Each fin of a cargo drone is held to the tailplane's tip by two pins. They pass through a rib at the tip and end in this second rib, 61 mm further in.

Datum: the front pin's axis, on the tailplane's middle plane; y aft.

- Pins: 9.525 mm in diameter at y 0 and 80, bonded in, reaching 7 mm past the rib's mid-plane.
- The tailplane's section here runs from y −164 to 243. Inner skin faces lie ±5 at y −154, ±17 at y 0, ±14 at y 80 and ±12 at y 105.
- A slanting rear spar crosses behind y 105.
- A 3 mm servo lead passes between the pins.
- A side gust on the fin gives about 22 N m, so some 180 N up or down on each pin.
- 400 a year.

The pins work as a couple between two ribs, so this one mostly sees bearing pressure: 180 N on 9.5 × 6 mm is 3 MPa. Plywood takes that easily, and a 6 mm plate also gives both skins a broad gluing edge. It is laser-cut, holes included.

The rib is 259 mm long. It starts 10 mm behind the leading edge, where the section gets too thin to be useful, and ends square just ahead of the slanting spar. Its edge is cut square and leaves 0.12 mm for adhesive at the closer corner. The skins slant across it, so the gap opens to about 0.5 mm at the rear end and 2.3 mm at the nose: the adhesive must be a thickened epoxy that fills it.

The pin holes are 9.775 mm, 0.25 mm over the pins. That leaves room for glue and for small errors between the two ribs, which are cut separately. A 10 mm hole midway between the pins passes the lead, where the rib is still over 30 mm deep.

The part in CadQuery (millimetres):

```python
"""Tail pin rib. Its mid-plane is x = 0 and the tailplane's middle plane is z = 0; y is the aircraft's, so the front pin's axis, the brief's datum, is at y = 1560."""

import math
import cadquery as cq

SIDES = (1, -1)  # left, right; or upper, lower
BOND, SEAM = 0.12, 0.09  # an adhesive line; half of that between two half shells
SKIN = 0.38
FOIL_FULLNESS = (0.96, 0.48, 0.42, -0.08)  # a laminar section, thickest at 37% of the chord
FIN_X = 660
TAIL_ROOT, TAIL_TIP = (178, 845, 1548, 24), (FIN_X, 1514, 1858, 15)  # x, leading edge, trailing edge, half thickness
TORSION_D = 9.525
ELEVATOR = (100, 10)  # chord behind the hinge, nose radius
ELEVATOR_SPAN = (184, 641)
REAR_SPAR_Y, REAR_SPAR_T = -13.5, 3
TAIL_RIBS = (172, 575, 636)
FIN_PIN_Y = (1560, 1640)
FRAME_T = 6


def tail_section(x):
    """The tailplane's leading edge, trailing edge and half thickness at x."""
    t = (x - TAIL_ROOT[0]) / (TAIL_TIP[0] - TAIL_ROOT[0])
    return tuple(u + (v - u) * t for u, v in zip(TAIL_ROOT[1:], TAIL_TIP[1:]))


def fullness(along):
    """An aerofoil's height over that of an ellipse; along is -1 at the leading edge and 1 at the trailing edge."""
    return FOIL_FULLNESS[0] - sum(c * along ** (k + 1) for k, c in enumerate(FOIL_FULLNESS[1:]))


def tail_z(x, y):
    lead, trail, high = tail_section(x)
    along = (2 * y - lead - trail) / (trail - lead)
    return high * fullness(along) * math.sqrt(max(1 - along ** 2, 0)) + SEAM


def rear_spar_face(x, thickness):
    """The y at which a rib at x meets the rear spar."""
    sweep = math.atan2(TAIL_TIP[2] - TAIL_ROOT[2], TAIL_TIP[0] - TAIL_ROOT[0])
    hinge_x = sum(ELEVATOR_SPAN) / 2
    hinge_y = tail_section(hinge_x)[1] + SKIN - ELEVATOR[0] / math.cos(sweep)
    ahead = REAR_SPAR_Y - REAR_SPAR_T / 2 - 0.1
    face_x, face_y = hinge_x - ahead * math.sin(sweep), hinge_y + ahead * math.cos(sweep)
    return min(face_y + (x + d * thickness / 2 - face_x) * math.tan(sweep) for d in SIDES)


x = TAIL_RIBS[1]
first, last = tail_section(x)[0] + 10, rear_spar_face(x, FRAME_T)

upper = []
for k in range(19):
    y = first + (last - first) * (k / 18) ** 1.6
    z = min(tail_z(x + d * FRAME_T / 2, y + e * BOND) for d in SIDES for e in SIDES) - BOND
    upper.append((y, z))
lower = [(y, -z) for y, z in reversed(upper)]

rib = (
    cq.Workplane("YZ", origin=(-FRAME_T / 2, 0, 0))
    .spline(upper)
    .lineTo(*lower[0])
    .spline(lower[1:], includeCurrent=True)
    .close()
    .extrude(FRAME_T)
)
rib = (
    rib.faces(">X").workplane(origin=(0, 0, 0))
    .pushPoints([(y, 0) for y in FIN_PIN_Y])
    .hole(TORSION_D + 0.25)
)
rib = (
    rib.faces(">X").workplane(origin=(0, 0, 0))
    .pushPoints([(sum(FIN_PIN_Y) / 2, 0)])
    .hole(10)
)

result = rib
```
